A lifting platform in a wafer robot takes its cables through a free loop that arches upward beside it. This bracket holds the loop's moving end.

From the robot's turning axis and the platform's underside; x right, y back, z up, in mm:

- The platform is 12 thick, and its right edge lies at x 60. Two M4 threads in that edge, at y -26 and 2, z 6.
- The cable clip is fixed by one M4 screw from the right, at y -26, z -25. The loop's other end is clipped 94 further back, which sets its radius of 47.
- At the top of the stroke a flange lies 70 above the platform's underside, and the arch must stay clear of it.
- A fixed tie rod, 16 across, stands at x 55, y -55.
- The load is only the bundle's weight and springiness, over a stroke of 178.
- 20 are needed each year.

The clip has to hang 31 mm below the platform's screws. With both ends of the loop held, lowering one end lowers the top of the arch by half as much, so this gives about 15 mm more air under the flange than a clip on the platform's own edge.

All three screws point the same way, so a flat plate does the job with no bend. It is cut from 3 mm aluminium 5052 and anodised. The load is small; the clip's thread sets the thickness, as 3 mm gives just over four turns of M4.

Two 4.5 mm holes, 28 mm apart, stop the plate from turning as the loop rolls. Its upper part covers the platform's 12 mm edge. Below that the rear side slants in toward the clip, where nothing needs holding. The front edge ends at y -40, 7 mm short of the tie rod's nearest line. Corners are rounded to 3 mm, since cables move beside them.

The part in CadQuery (millimetres):

```python
"""Loop bracket. It holds the loop's moving end under the platform, so that the loop clears the flange at the top of the lift."""

import cadquery as cq

CLEAR = {3: 3.4, 4: 4.5, 5: 5.5, 6: 6.6}

SPINE_W = 120
LOOP_PLATE_T, LOOP_PLATE = 3, [(-40, 12), (10, 12), (10, 0), (-18, -34), (-40, -34)]  # y, z
LOOP_PLATE_SCREWS, CARRIAGE_CLIP = [(-26, 6), (2, 6)], (-26, -25)  # y, z

bracket = (
    cq.Workplane("YZ", origin=(SPINE_W / 2, 0, 0))
    .polyline(LOOP_PLATE)
    .close()
    .extrude(LOOP_PLATE_T)
    .edges("|X")
    .fillet(3)
    .faces(">X")
    .workplane(origin=(0, 0, 0))
    .pushPoints(LOOP_PLATE_SCREWS)
    .hole(CLEAR[4])
    .faces(">X")
    .workplane(origin=(0, 0, 0))
    .pushPoints([CARRIAGE_CLIP])
    .hole(4)  # M4
)

result = bracket
```
